Leaves and pollen skimmed from a pool collect in this tray, which must hold 7 litres, or 1.5 kg wet, and pass water down and out at both sides aft of y 30 while keeping back 180 micron particles; 30,000 a year. With x from the centreline, y aft and z up in mm, it slides fore and aft on rails at x ±86, z 41.8, between walls 235.8 apart at z 131 and 233.9 at z 42, under ribs at z 130.3, to stops at y 158.1. An ABS front frame closes it on the plane y = −206.7 − 0.123z, a flap turns in it on 3.6 mm trunnions at y −199.5, z 49.5, reaching x ±113.2, and two sprung hooks, 13 wide at x ±102, y −204 to −196, rise to z 45.2 and hold it against a 12.5 N push from behind.

The tray must filter over a large area yet be stiff enough to slide. It is an ABS injection moulding with 2 mm walls, formed over 180 micron cloth, so no mesh edge needs glue. ABS also welds to the front frame.

- **Volume:** about 836 cm² × 8.55 cm = 7.1 litres to the rim.
- **Filter:** 20 floor windows of 37 × 47 mm, and two of 47 × 58 mm in each flank.
- **Tail:** aft of y 30 it narrows from x ±117.1 to ±101. That leads it in and stands the side meshes clear of the walls. The rear of the rim slopes down 3 mm to pass under the ribs.
- **Hooks:** each catches in a 15 × 9.8 mm floor window. Behind it the underside is cut up to z 45.6, so the hook runs free until a ramp near the front presses it down. The hook leaves gaps of 1 mm and more beside it, and through an open window particles far over 180 microns would escape under the flap. So each window has a 1.5 mm cap moulded over it, walled all round, with its underside at z 45.7: that is 0.5 above the hook, and leaves 0.5 under the flap's trunnions. Play on the rails and in the cradles takes up to 0.2 of either.
- **Flap:** its cradles are open at the top, so it drops in before the frame goes on.

The part in CadQuery (millimetres):

```python
"""Drawer."""

import math
import cadquery as cq

TRIM_ANGLE = 7
SIDES = (1, -1)
WALL = 2.8
DRAFT, SHEET_CORNER = 0.6, 3
NOSE_AHEAD = 208
LEAD_IN = (18, 5)
DRAWER_Z = (42, 129.5)
DRAWER_HALF = 117.1
DRAWER_REAR = 158
DRAWER_WALL = 2
WAIST_Y, TAIL_HALF, TAIL_DROP = 30, 101, 3  # aft of the waist the drawer narrows: it leads itself in, and its side meshes stand free
REBATE_X, REBATE_RAMP, REBATE_Z = 94, (-187, -176), 45.6  # the hooks run free under the drawer's edges until this ramp
OVERTRAVEL = 0.8
MESH_T, FLOOR_MESH, SIDE_MESH = 0.5, (176, 270, 15), (110, 68, 90, 86)  # width, length, centre
FLAP_AT = (-199.5, 49.5)
FLAP_HALF = 107.5
TRUNNION = 3.6
TAB_X = 102
HOOK_Y = -196
HOOK_LENGTH = 8.2
HOOK_CAP_Z, HOOK_CAP_T = 45.7, 1.5  # underside and thickness of the caps over the hooks


def tan(degrees):
    return math.tan(math.radians(degrees))


def bow(z, ahead):
    """y at height z of a plane that leans forward by TRIM_ANGLE, so far ahead of the origin."""
    return -ahead / math.cos(math.radians(TRIM_ANGLE)) - z * tan(TRIM_ANGLE)


def rib(x, y, width, length, root, tip):
    """A block of this size at its tip, growing by the draft toward its root."""
    growth = 2 * (tip - root) * tan(DRAFT)
    return (
        cq.Workplane("XY", origin=(x, y, root))
        .rect(width + growth, length + growth)
        .extrude(tip - root, taper=DRAFT)
    )


def lean(z):
    """How far the drawer's wall stands in at this height, by its draft."""
    return (DRAWER_Z[1] - z) * tan(DRAFT)


def tray_section(z, by):
    """The drawer's outline at height z, moved inward."""
    turn = math.degrees(math.atan((DRAWER_HALF - TAIL_HALF) / (DRAWER_REAR - WAIST_Y)))
    half = [
        (DRAWER_HALF - by, -260),
        (DRAWER_HALF - by, WAIST_Y - by * tan(turn / 2)),
        (TAIL_HALF - by * tan(45 - turn / 2), DRAWER_REAR - by),
    ]
    points = [*half, *((-x, y) for x, y in reversed(half)), half[0]]
    return cq.Sketch().polygon(points).vertices(">Y").fillet(7 - by).moved(cq.Location((0, 0, z)))


def tray(depth=0.0):
    """The drawer's outside, or the room so deep inside it; open to the front."""
    (z0, z1), (foot, head) = DRAWER_Z, REBATE_RAMP
    low, knee = z0 + depth, z0 + 2.5 + 0.4 * depth
    body = (
        cq.Workplane("XY")
        .placeSketch(
            tray_section(low, depth + lean(z0) + knee - low),
            tray_section(knee, depth + lean(knee)),
            tray_section(z1, depth),
        )
        .loft(ruled=True)
    )
    wires = []
    for x, y, z in ((REBATE_X - 1.5, foot, z0), (REBATE_X, head, REBATE_Z)):
        x, y, z = x - 0.7 * depth, y - 0.2 * depth, z + depth
        wires.append(cq.Wire.makePolygon([(x, y, z), (130, y, z), (130, 200, z), (x, 200, z)], close=True))
    rebate = cq.Workplane(obj=cq.Solid.makeLoft(wires, True))
    return body.cut(rebate).cut(rebate.mirror("YZ"))


def tail_ramp():
    """What is cut off the rim at the rear, so that it runs in under the roof."""
    z, y = DRAWER_Z[1], DRAWER_REAR - LEAD_IN[0]
    return (
        cq.Workplane("YZ")
        .polyline([(y, z), (DRAWER_REAR, z - TAIL_DROP), (260, z - TAIL_DROP), (260, z + 5), (y, z + 5)])
        .close()
        .extrude(200, both=True)
    )


def side_mesh_place(s):
    (y, z), slope = SIDE_MESH[2:], (DRAWER_HALF - TAIL_HALF) / (DRAWER_REAR - WAIST_Y)
    flank = cq.Location(
        (s * (DRAWER_HALF - slope * (y - WAIST_Y)), y, z), (0, 0, 1), s * math.degrees(math.atan(slope))
    )
    return (
        flank
        * cq.Location((-s * (DRAWER_WALL + lean(z)), 0, 0), (0, 1, 0), s * (90 + DRAFT))
        * cq.Location((0, 0, 0), (0, 0, 1), 90)
    )


def side_windows():
    width, height, y, z = SIDE_MESH
    return (
        cq.Workplane("YZ", origin=(0, y, z))
        .rarray((width - 4) / 2, 1, 2, 1)
        .rect(width / 2 - 8, height - 10)
        .extrude(120, both=True)
        .edges("|X")
        .fillet(3)
    )


def make_mesh(width, length):
    return (
        cq.Workplane("XY")
        .box(width, length, MESH_T, centered=(True, True, False))
        .edges("|Z")
        .fillet(SHEET_CORNER)
    )


def make_drawer():
    """The 7 litre tray, moulded over its 180 micron mesh."""
    floor, (y, z) = DRAWER_Z[0] + DRAWER_WALL, FLAP_AT
    ahead = NOSE_AHEAD - WALL
    room = (
        cq.Workplane("YZ")
        .polyline([(bow(30, ahead), 30), (200, 30), (200, 140), (bow(140, ahead), 140)])
        .close()
        .extrude(130, both=True)
    )
    drawer = tray().cut(tray(DRAWER_WALL)).intersect(room).cut(tail_ramp())

    floor_windows = (
        cq.Workplane("XY", origin=(0, FLOOR_MESH[2], DRAWER_Z[0]))
        .rarray(42, 53, 4, 5)
        .rect(37, 47)
        .extrude(DRAWER_WALL)
        .edges("|Z")
        .fillet(4)
    )
    drawer = drawer.cut(floor_windows).cut(side_windows())

    drawer = drawer.cut(make_mesh(*FLOOR_MESH[:2]).translate((0, FLOOR_MESH[2], floor - MESH_T)))
    side_mesh = make_mesh(*SIDE_MESH[:2]).val()
    for s in SIDES:
        drawer = drawer.cut(cq.Workplane(obj=side_mesh.moved(side_mesh_place(s))))

    for s in SIDES:  # the tabs' hooks catch in these windows, under caps that keep the dirt in
        at = (s * TAB_X, HOOK_Y - HOOK_LENGTH / 2 - OVERTRAVEL)
        width, length = 15, HOOK_LENGTH + 2 * OVERTRAVEL
        cap = rib(*at, width + 2 * HOOK_CAP_T, length + 2 * HOOK_CAP_T, floor - 0.5, HOOK_CAP_Z + HOOK_CAP_T)
        drawer = drawer.union(cap).cut(rib(*at, width, length, DRAWER_Z[0] - 1, HOOK_CAP_Z))

    for s in SIDES:  # cradles for the flap
        inner, outer = FLAP_HALF + 3, 114.8
        cradle = rib(s * (inner + outer) / 2, y, outer - inner, 8.4, floor - 0.5, z + 2.2)
        r = TRUNNION / 2 + 0.15
        notch = (
            cq.Workplane("YZ", origin=(s * FLAP_HALF, y, z))
            .polyline([(-r, -r), (r, -r), (r + 0.1, 3), (-r - 0.1, 3)])
            .close()
            .extrude(s * (113.6 - FLAP_HALF))
            .edges("|X and <Z")
            .fillet(r - 0.05)
        )
        drawer = drawer.union(cradle).cut(notch)
    return drawer


result = make_drawer()
```
